This panel holds the sensors that a robot uses when it backs into its charging dock. Datum: floor, and the middle of the base; y rearward; mm.

- It closes a 280 × 30 opening with 8 mm corners, centred at z = 162, in a 3 mm cover. Outside of the cover there: half width 204, half depth 218.6, superellipse exponent 4.6. It must be flush.
- Dock receiver at x = 0: head 12 across, 14 long.
- Two sonars at x = ±60: heads 16 across, 11 long. These three boards are 30 × 18, with holes 24 apart.
- Two drop sensors look out at x = ±120, z = 158, 45° down and 20° outward. Boards 24 × 11, holes 18 apart.
- Sensors must be replaceable from inside. Decks end at y = 190.
- Indoors, no load. 150 a year.

Five sensors, two of them skewed in two directions, sit in one curved strip. A mould would need slides for that; sintered nylon does it without tools, and is painted black.

The face fills the opening with 0.3 mm of play. A 2 mm flange reaches 6 mm behind the cover and is bonded there, so the cover's back sets the panel flush.

The receiver and sonars screw on to 5.5 mm bosses that end at y = 207. An 11 mm sonar head then comes within 1 mm of the outside, and the longer receiver stands out about 2 mm. Their holes are 0.6 mm wider than the heads.

Each drop sensor has an angled seat 12 mm behind the surface and looks through a 7 mm hole, which keeps fingers off the lens. A recess behind the seat gives room for board and screwdriver. All screws cut their own thread in 1.8 mm pilot holes.

CAD program (CadQuery, mm):

```python
"""Rear sensor panel."""

import math
import cadquery as cq

PILOT = {2.2: 1.8, 2.9: 2.3}  # holes for screws that cut their own thread
SIDES = (1, -1)
WALL = 3  # formed ABS covers, on average
THIN = 2  # bands, rings and trim
GLUE = 0.1
SEAM = 0.3  # play at a cover's edge
BASE = ((80, 206, 220, 4.6), (170, 204, 218.5, 4.6), (240, 202, 217, 4.4), (287, 195, 210, 3.9), (330, 186, 196, 2.8), (360, 178, 181, 2.2), (381, 169, 169, 2), (420, 152, 152, 2))
SLOT_LOW = 217
FASCIA_LOW = 122
LAP = 6  # a bonded flange behind a cover's edge
DROP_EYE_D = 7  # the hole that each drop sensor looks through
DROP_PITCH, DROP_YAW, DROP_SETBACK = 45, 20, 12
REAR_PANEL_SIZE, REAR_PANEL_R, REAR_PANEL_Z, REAR_DROP, SONAR_X, REAR_SENSOR_Y = (280, 30), 8, 162, (120, 158), 60, 207  # sensors for backing into the dock
CAMERA_HOLES = 24
DROP_SIZE, DROP_HOLES, DROP_LIFT = (24, 11), 18, 2  # it lifts that far out of its seat, and slides out downward
SONAR_D = 16
RECEIVER_D = 12
BOARD_T = 1.6


def row_at(rows, z):
    """Half width, half depth and fullness at a height, on curves through the rows that never overshoot them."""
    k = min(max(sum(row[0] <= z for row in rows) - 1, 0), len(rows) - 2)
    rates = [[(v - u) / (b[0] - a[0]) for u, v in zip(a, b)] for a, b in zip(rows, rows[1:])]
    slopes = [[2 * p * q / (p + q) if p * q > 0 else 0 for p, q in zip(rates[max(i - 1, 0)], rates[min(i, len(rates) - 1)])] for i in (k, k + 1)]
    h = rows[k + 1][0] - rows[k][0]
    t = (z - rows[k][0]) / h
    return [(1 + 2 * t) * (1 - t) ** 2 * a + t * (1 - t) ** 2 * h * p + t * t * (3 - 2 * t) * b + t * t * (t - 1) * h * q for a, b, p, q in zip(rows[k], rows[k + 1], *slopes)][1:]


def on_skin(rows, z, angle, inset=0):
    """The point at height z and at an angle round the section, inset below the skin."""

    def point(height, turn):
        a, b, n = row_at(rows, height)
        c, s = math.cos(math.radians(turn)), math.sin(math.radians(turn))
        reach = (abs(c) ** n + abs(s) ** n) ** (-1 / n)
        return cq.Vector(a * c * reach, b * s * reach, height)

    level = z
    for _ in range(4):
        normal = (point(level, angle + 0.1) - point(level, angle - 0.1)).cross(point(level + 1, angle) - point(level - 1, angle)).normalized()
        level = z + inset * normal.z
    return point(level, angle) - normal * inset


def skin(rows, low, high, inset=0, step=16):
    """The solid within a cover's skin from low to high, lofted through even sections; with inset, what lies that far below the skin."""
    heights = [low + (high - low) * k / 200 for k in range(201)]
    outline = [(z, *row_at(rows, z)[:2]) for z in heights]
    run = [0]
    for a, b in zip(outline, outline[1:]):
        run.append(run[-1] + math.dist(a, b))
    count, sections = max(math.ceil(run[-1] / step), 4), []
    for i in range(count + 1):
        z = min(zip(run, heights), key=lambda pair: abs(pair[0] - run[-1] * i / count))[1]
        quarter = [on_skin(rows, z, -90 - 9 * k, inset) for k in range(11)]  # the section closes on the side away from the panel
        half = quarter + [cq.Vector(p.x, -p.y, z) for p in quarter[-2::-1]]
        ring = half + [cq.Vector(-p.x, p.y, z) for p in half[-2:0:-1]]
        edge = cq.Edge.makeSpline(ring, periodic=True, parameters=list(range(41)))
        sections.append(cq.Wire.assembleEdges([edge]))
    return cq.Workplane(obj=cq.Solid.makeLoft(sections))


def layer(rows, low, high, outer, inner, step=16):
    """What lies between two depths below a skin."""
    return skin(rows, low, high, outer, step).cut(skin(rows, low - 1, high + 1, inner, step))


def drop_seat(x, z):
    """The seat of a drop sensor that looks out of the base's back, with its normal along the line of sight."""
    a, b, n = row_at(BASE, z)
    pitch, yaw = math.radians(DROP_PITCH), math.copysign(math.radians(DROP_YAW), x)
    sight = cq.Vector(math.sin(yaw) * math.cos(pitch), math.cos(yaw) * math.cos(pitch), -math.sin(pitch))
    eye = cq.Vector(x, b * (1 - abs(x / a) ** n) ** (1 / n), z)
    return cq.Plane(origin=eye - sight * DROP_SETBACK, xDir=(-math.cos(yaw), math.sin(yaw), 0), normal=sight)


def rear_panel_prism(grow):
    width, height = [side + 2 * grow for side in REAR_PANEL_SIZE]
    return (
        cq.Workplane("XZ", origin=(0, 150, REAR_PANEL_Z))
        .rect(width, height)
        .extrude(-100)
        .edges("|Y")
        .fillet(REAR_PANEL_R + grow)
    )


low, high = REAR_PANEL_Z - REAR_PANEL_SIZE[1], REAR_PANEL_Z + REAR_PANEL_SIZE[1]
panel = layer(BASE, low, high, 0, WALL + GLUE + THIN).intersect(rear_panel_prism(LAP))
rim = rear_panel_prism(2 * LAP).cut(rear_panel_prism(-SEAM)).cut(skin(BASE, low, high, WALL + GLUE))
panel = panel.cut(rim)  # this leaves a flange, which is bonded behind the cover

# two sonars and the dock receiver: two bosses for each sensor's board, with their pilot holes and the hole for its head
reach = 9
boards = cq.Workplane("XZ", origin=(0, REAR_SENSOR_Y, REAR_PANEL_Z))
feet = [(x + side * CAMERA_HOLES / 2, 0) for x in (SONAR_X, -SONAR_X, 0) for side in SIDES]
panel = (
    panel.union(boards.pushPoints(feet).circle(2.75).extrude(-reach))
    .cut(boards.pushPoints(feet).circle(PILOT[2.2] / 2).extrude(-7))
    .cut(boards.pushPoints([(SONAR_X, 0), (-SONAR_X, 0)]).circle(SONAR_D / 2 + SEAM).extrude(-reach - 11))
    .cut(boards.circle(RECEIVER_D / 2 + SEAM).extrude(-reach - 11))
)

# the seats of two drop sensors, with their eyes, pilot holes and room for board and screwdriver
inside = skin(BASE, FASCIA_LOW, SLOT_LOW, WALL + 2 * GLUE)
screws = [(side * DROP_HOLES / 2, 0) for side in SIDES]
for way in SIDES:
    seat = cq.Workplane(drop_seat(way * REAR_DROP[0], REAR_DROP[1]))
    pod = seat.workplane(offset=-1).rect(*DROP_SIZE).extrude(2 * DROP_SETBACK + 1).intersect(inside)
    room = seat.rect(*[side + 2 * SEAM for side in DROP_SIZE]).extrude(-DROP_LIFT - BOARD_T)
    eye = seat.workplane(offset=-1).circle(DROP_EYE_D / 2).extrude(2 * DROP_SETBACK)
    pilots = seat.pushPoints(screws).circle(PILOT[2.2] / 2).extrude(7)
    driver = seat.workplane(offset=-21).pushPoints(screws).circle(2.75).extrude(20)
    panel = panel.union(pod).cut(room).cut(eye).cut(pilots).cut(driver)

result = panel
```
